Two identical brackets hang a stabilizer jack from the flat underside of a trailer's frame, one on each side of its arms. The datum is the frame's face, midway between the two pivot bolts.

- Two 3/8 in bolts run level, 31 mm below the frame and 26 mm to either side of the datum. They clamp the bracket against the ends of 12.7 mm sleeves.
- Each bolt brings 7.1 kN, upwards and towards the other bolt, at about 52 degrees from level.
- Two 3/8 in screws go up into the frame. Hole positions differ between trailers, so the installer needs a choice, and at least 3 mm either way along or across the frame.
- The bracket may reach 118 mm outwards from the sleeves' ends.
- Exposed to spray and salt.
- 200,000 needed a year.

The load comes up through two bolts and spreads into a flat frame, so an angle does the job: a leg on the sleeves and a top under the frame. I press it from 3.5 mm S355. At a bolt the bearing pressure is 7,100 / (9.5 x 3.5) = 213 MPa.

A bare angle would fold open at its corner. Two dents across the corner, one near each bolt, and 13 mm lips along both sides stiffen it. The bends' inside radius is 5 mm, and nothing is undercut along the press stroke. Round the dents' rims it is only 1 mm, which is tight for 3.5 mm sheet, so look there for cracks in the first pressings. The holes are pierced after forming, then the piece is powder coated.

Four 17 by 13 mm slots in a cross give a 3/8 in screw 3.7 mm either way, two along and two across, and two 10.3 mm holes further out add a choice. A 3/8 in hex head is 14.3 mm across flats and overlaps a 13 mm slot by only 0.65 mm a side, so each screw in a slot needs a washer under its head, 20.6 mm across. The cross is centred 38.5 mm out from the leg's outer face, to keep that washer off the bend, which ends 8.5 mm out. In the slot next to the leg, with the screw hard over towards the leg, the washer's edge comes to 38.5 - 15.5 - 3.7 - 10.3 = 9.0 mm. With the cross at 36 mm, the washer would climb the bend once the screw sat more than 1.7 mm towards the leg. The top reaches 101 mm out. Its free end is springy, so the frame must bear beside the leg.

The model, in CadQuery:

```python
"""Bracket."""

import cadquery as cq

PIVOT_Y = 26  # half the bolt spacing
BRACKET_T, BRACKET_R = 3.5, 5
BRACKET_L, BRACKET_W = 101, 82
BRACKET_H, BRACKET_LEG, BRACKET_LIP = 31, 43, 13  # top over the bolts, depth of leg and lips
SLOT, CROSS_X, SLOT_OFFSET = (17, 13), 38.5, 15.5  # for 3/8 in mounting screws, whose washers stay clear of the bend
MOUNT_HOLE_D, MOUNT_HOLE_X, MOUNT_HOLE_Y = 10.3, 82.5, 17  # a normal clearance for the same screws
DENT_Y, DENT_R, DENT_DEPTH, DENT_EDGE = 23, 7.5, 7.5, 4.5
BOLT_HOLE = 9.9


def bracket_form(inset):
    """The bracket's outer face (inset 0) or inner face, as a block: the top on z = 0, the leg on x = 0, two dents across the corner."""
    height = BRACKET_LEG + 10
    block = (
        cq.Workplane("XY", origin=(inset, 0, -inset - height))
        .box(BRACKET_L + 10 - 2 * inset, BRACKET_W - 2 * inset, height, centered=(False, True, False))
        .edges("(>Z and (not >X)) or (|Z and <X)")
        .fillet(BRACKET_R + BRACKET_T - inset)
    )
    shift = (DENT_DEPTH - DENT_R) / 2**0.5
    for y in (DENT_Y, -DENT_Y):
        across = cq.Plane(origin=(shift, y, -shift), xDir=(-1, 0, 1), normal=(1, 0, 1))
        block = block.cut(cq.Workplane(across).cylinder(BRACKET_LEG, DENT_R + inset))
    dents = block.faces("%CYLINDER").filter(lambda face: abs(abs(face.Center().y) - DENT_Y) < 1)
    return dents.edges().fillet(DENT_EDGE - inset)


outer, inner = bracket_form(0), bracket_form(BRACKET_T)
side = (
    cq.Workplane("XZ")
    .lineTo(0, -BRACKET_LEG)
    .lineTo(BRACKET_LIP - 5, -BRACKET_LEG)
    .tangentArcPoint((5, 5))
    .lineTo(BRACKET_LIP, -BRACKET_LIP - 15)
    .tangentArcPoint((15, 15))
    .lineTo(BRACKET_L - 5, -BRACKET_LIP)
    .tangentArcPoint((5, 5))
    .lineTo(BRACKET_L, 0)
    .close()
    .extrude(BRACKET_W, both=True)
)
slots = (
    cq.Workplane("XY", origin=(CROSS_X, 0, 0))
    .polarArray(SLOT_OFFSET, 0, 360, 4)
    .slot2D(*SLOT)
    .extrude(-BRACKET_T)
)
mount_holes = (
    cq.Workplane("XY")
    .pushPoints([(MOUNT_HOLE_X, MOUNT_HOLE_Y), (MOUNT_HOLE_X, -MOUNT_HOLE_Y)])
    .circle(MOUNT_HOLE_D / 2)
    .extrude(-BRACKET_T)
)
bolt_holes = (
    cq.Workplane("YZ")
    .pushPoints([(PIVOT_Y, -BRACKET_H), (-PIVOT_Y, -BRACKET_H)])
    .circle(BOLT_HOLE / 2)
    .extrude(BRACKET_T)
)

result = outer.cut(inner).intersect(side).cut(slots).cut(mount_holes).cut(bolt_holes)
```
